Each arm of a small quadcopter is a thin carbon tube lying in an open channel. It has to be held down, yet come out for repair. Heights are from the channel's bed.

- Tube: 4 mm square, 0.5 mm wall, top at 4 mm. It must not be pressed in the middle of its upper wall.
- Channel: 4.05 mm wide at the bed, slightly wider above, rim at 8 mm. Two pilots for 1.7 x 8 mm tapping screws lie across it, 9.6 mm apart, 10 mm in from the channel's end.
- Load: in an upside-down fall the rotor is pushed down with 8 N, 136 mm beyond the channel's end. The tube then lifts here with 109 N.
- Room: 15 mm across and 12.3 mm high, screw heads included.
- 240,000 a year.

The tube's upper wall would crack if pressed in its middle, so the force has to go into the side walls. I use an ABS plate with two ribs, each 1.2 mm wide, that reach 4.3 mm down into the channel and bear along the tube's two edges.

The plate is 10 mm along the arm, 14 mm across and 2 mm thick. With 109 N shared by two screws, it bends most between the ribs: 54.5 N × 3.3 mm over 6.7 mm³ is 27 MPa, below ABS's yield.

When the ribs touch the tube, the plate is still 0.3 mm above the channel's rim. That gap stays open, so the screws always press on the tube and never just on the hub. The ribs taper by 1 degree for release, which also leads them into the channel. The shape needs only a plain two-part mould.

The model, in build123d:

```python
"""Arm clamp. A plate whose two ribs reach down into the channel and press on the tube's side walls.

The arm runs along x, and the channel's bed is at z = 37.
"""

import math
from build123d import *

DRAFT = 1
SCREW_HOLE = 1.9
BOSS_D = 3.8
ARM_Z, ARM_W = 39, 4
BEAM_W = 7
BEAM_Z0 = 45
CLAMP_L, CLAMP_W, CLAMP_T, CLAMP_GAP, CLAMP_RIB, CLAMP_SCREW_Y = 10, 14, 2, 0.3, 1.2, 4.8  # the gap stays open, so the screws press on the tube
CLAMP_Z = BEAM_Z0 + CLAMP_GAP


def level(z):
    return Plane.XY.offset(z)


def brick(x0, x1, y0, y1, root, tip, draft=0):
    """A block that tapers from height root toward height tip."""
    less = abs(tip - root) * math.tan(math.radians(draft))
    ends = [Wire.make_polygon([(x0 + s, y0 + s, z), (x1 - s, y0 + s, z), (x1 - s, y1 - s, z), (x0 + s, y1 - s, z)]) for s, z in ((0, root), (less, tip))]
    return Solid.make_loft(ends, ruled=True) if draft else Solid.make_box(x1 - x0, y1 - y0, abs(tip - root), Plane((x0, y0, min(root, tip))))


half, edge = CLAMP_L / 2, ARM_W / 2 + 0.05
with BuildPart() as clamp:
    with BuildSketch(level(CLAMP_Z)):
        Rectangle(CLAMP_L, BEAM_W - 1)
        SlotOverall(CLAMP_W, BOSS_D + 2, rotation=90)
        with GridLocations(0, 2 * CLAMP_SCREW_Y, 1, 2):
            Circle(SCREW_HOLE / 2, mode=Mode.SUBTRACT)
    extrude(amount=CLAMP_T)
    add([brick(-half, half, y, y + CLAMP_RIB, CLAMP_Z, ARM_Z + ARM_W / 2, DRAFT) for y in (-edge, edge - CLAMP_RIB)])

result = clamp.part
```
